- Purpose: stop two shaft bearings from walking out of the back of a pump drive's rear plate.
- Datum: the small bearing's axis, on the plate's rear face. The large bearing's axis is 58.08 mm away.
- Small bearing: 19 mm outside, inner ring 10.2 mm across. Large bearing: 26 mm outside, inner ring 15.1 mm. Both stand 2 mm out of the plate.
- Both outer rings need 0.3 mm of end float. The inner rings and shafts turn and must not be touched.
- During assembly a support must reach each shaft's rear end from behind.
- The plate is 4 mm thick and can be tapped between the bearings.
- A 40 mm motor leaves 13 mm beside the line of centres.
- Load: none in running; about 5 N in a 10 g knock.
- 300 a year.

One strip can serve both bearings, since they lie 58 mm apart with free plate between them. I mill it from aluminium 6061, 4 mm thick and 19 mm wide. Its 9.5 mm half width stays clear of the motor.

Steps 2.3 mm deep take the rings that stand 2 mm proud, which gives the 0.3 mm float. The lips left over the rings are 1.7 mm thick, plenty for 5 N. The steps are 0.1 mm larger in radius than the rings, so the strip never locates them.

The lips end at 14.5 and 22 mm diameter, well outside the inner rings. The strip starts at the small bearing's axis and stops 6.5 mm short of the large one's, so both shaft ends stay open to a support. Two countersunk M3 screws, 12 and 42.6 mm from the datum, hold it to the plate.

CAD program (OpenSCAD, mm):

```openscad
// Retainer. Laps over the outer rings of both rear bearings; z = 0 is its outer face, 4 mm behind the plate's rear face; x runs from the small bearing's axis to the large one's.

$fn = 96;
eps = 0.01;

CLEAR = 3.2;  // M3
SINK = 6.3;
BELT_PITCH = 2;
BELT_TEETH = 100;
PINION_TEETH = 16;  // counts
WHEEL_TEETH = 64;
BELT_STRETCH = 0.2;  // mm round the whole belt, by the bored centres

function pitch_radius(teeth) = teeth * BELT_PITCH / (2 * PI);

// Centre distance from a small pulley to a large one.
function belt_span(small, centres = 50, rounds = 30) =
    rounds == 0 ? centres :
    let (
        r1 = pitch_radius(small),
        r2 = pitch_radius(WHEEL_TEETH),
        slant = asin((r1 - r2) / centres),
        run = (BELT_PITCH * BELT_TEETH
            - r1 * (180 + 2 * slant) * PI / 180
            - r2 * (180 - 2 * slant) * PI / 180) / 2
    )
    belt_span(small, (run + BELT_STRETCH / 2) / cos(slant), rounds - 1);

B6000 = [10, 26, 8, 15.1];
B626 = [6, 19, 6, 10.2];
BEARING_PROUD = 2;  // the rear bearings stand out of the motor plate's back
END_FLOAT = 0.3;  // between the rear bearings and the retainer, which bears no steady load
RETAINER_W = 19;
RETAINER_T = 4;
RETAINER_PLAY = 0.1;
RETAINER_RECESS = BEARING_PROUD + END_FLOAT;
RETAINER_HOLLOWS = [14.5, 22];  // diameters that clear the inner rings, small and large bearing
RETAINER_END = 6.5;  // its end from the large bearing's axis
RETAINER_STEP = 4;  // its foot from the small one's
RETAINER_L = belt_span(PINION_TEETH);
RETAINER_HOLES = [[12, 0], [RETAINER_L - 15.5, 0]];

// Countersunk hole, drilled upward from z = 0.
module countersunk_hole() {
    translate([0, 0, -eps]) {
        cylinder(h = RETAINER_T + 2 * eps, d = CLEAR);
        cylinder(h = (SINK - CLEAR) / 2 + eps, r1 = SINK / 2 + eps, r2 = CLEAR / 2);
    }
}

module strip() {
    difference() {
        linear_extrude(RETAINER_T)
            difference() {
                translate([0, -RETAINER_W / 2])
                    square([RETAINER_L - RETAINER_END, RETAINER_W]);
                circle(d = RETAINER_HOLLOWS[0]);
                translate([RETAINER_L, 0])
                    circle(d = RETAINER_HOLLOWS[1]);
            }

        // steps for the rings
        translate([0, 0, RETAINER_T - RETAINER_RECESS])
            linear_extrude(RETAINER_RECESS + eps) {
                square([2 * RETAINER_STEP, 2 * RETAINER_W], center = true);
                circle(r = B626[1] / 2 + RETAINER_PLAY);
                translate([RETAINER_L, 0])
                    circle(r = B6000[1] / 2 + RETAINER_PLAY);
            }

        for (p = RETAINER_HOLES)
            translate(p)
                countersunk_hole();
    }
}

strip();
```
